One of four sliding blockers in a key lock; this one reads an uncut place on the key. Put the origin on the lock's axis, with x along the slide and y across it.

The core is 13.85 mm in diameter and turns in a 14 mm bore. Its slot is 5.6 mm wide and 1.2 mm thick. With the right key home, the blade fills x −3.8 to 3.8 and is 2.5 mm thick, and the blocker must lie wholly within the core. A 1.8 mm spring, centred at y 3.9, pushes toward +x and needs a face at x 2; the slot gives room there out to y 4.9. Without the key the blocker must move about 1.5 mm toward +x, into a channel of the housing.

It slides in grease at every key insertion. We use 100,000 a year.

A small flat piece that rubs on a key wants sheet brass, pierced and blanked in a progressive die, then tumbled. At 1 mm thick it has 0.2 mm of play in its slot.

It is 5.4 mm wide and 13.7 mm long, with ends rounded about the lock's axis, so they lie 0.075 mm inside the core all round.

The window starts at x −3.8. The spring pulls that end against the blade's edge, which sets the position. The window is 7.8 mm long and 2.9 mm high, leaving 0.2 mm at the blade's other edge and at each face. The webs beside it are 1.25 mm, more than the sheet's thickness, so they pierce cleanly.

An ear, 1.5 mm wide from x 2, reaches to y 4.5 and covers the middle of the spring. Corners are rounded 0.15 mm.

The part in FreeCAD (millimetres):

```python
"""Wafer A."""

import math

import FreeCAD as App
import Part
from FreeCAD import Vector

PLAY = 0.2
KEY_T = 2.5
BLADE_W = 7.6
CODE = (0, 2, 1, 2)
CUT_STEP = 0.75
WAFER_T, WAFER_W, WAFER_L, WAFER_EDGE, EAR_X, EAR_W, EAR_Y = 1, 5.4, 13.7, 0.15, 2, 1.5, 4.5  # a cut one step wrong blocks with the wafer's flank


def upright_edges(shape):
    return [e for e in shape.Edges if e.BoundBox.ZLength > WAFER_T / 2]


def make_wafer(depth):
    """Its spring pushes it toward +x; it lies within the plug when its window's end rests in a cut of that depth."""
    flat_x = math.sqrt(WAFER_L**2 - WAFER_W**2) / 2
    z = -WAFER_T / 2
    bottom_left = Vector(-flat_x, -WAFER_W / 2, z)
    bottom_right = Vector(flat_x, -WAFER_W / 2, z)
    top_right = Vector(flat_x, WAFER_W / 2, z)
    top_left = Vector(-flat_x, WAFER_W / 2, z)
    top = Part.makePolygon([  # no keeper tab: the key holds it until the housing shuts it in
        top_right,
        Vector(EAR_X + EAR_W, WAFER_W / 2, z),
        Vector(EAR_X + EAR_W, EAR_Y, z),
        Vector(EAR_X, EAR_Y, z),
        Vector(EAR_X, WAFER_W / 2, z),
        top_left,
    ])
    outline = Part.Wire([
        Part.LineSegment(bottom_left, bottom_right).toShape(),
        Part.Arc(bottom_right, Vector(WAFER_L / 2, 0, z), top_right).toShape(),
        *top.Edges,
        Part.Arc(top_left, Vector(-WAFER_L / 2, 0, z), bottom_left).toShape(),
    ])
    wafer = Part.Face(outline).extrude(Vector(0, 0, WAFER_T))
    wafer = wafer.makeFillet(WAFER_EDGE, upright_edges(wafer))

    window_w = KEY_T + 2 * PLAY
    window = Part.makeBox(
        BLADE_W + PLAY,
        window_w,
        2 * WAFER_T,
        Vector(depth * CUT_STEP - BLADE_W / 2, -window_w / 2, -WAFER_T),
    )
    window = window.makeFillet(PLAY, upright_edges(window))
    return wafer.cut(window)


result = make_wafer(CODE[0])
Part.show(result)
```
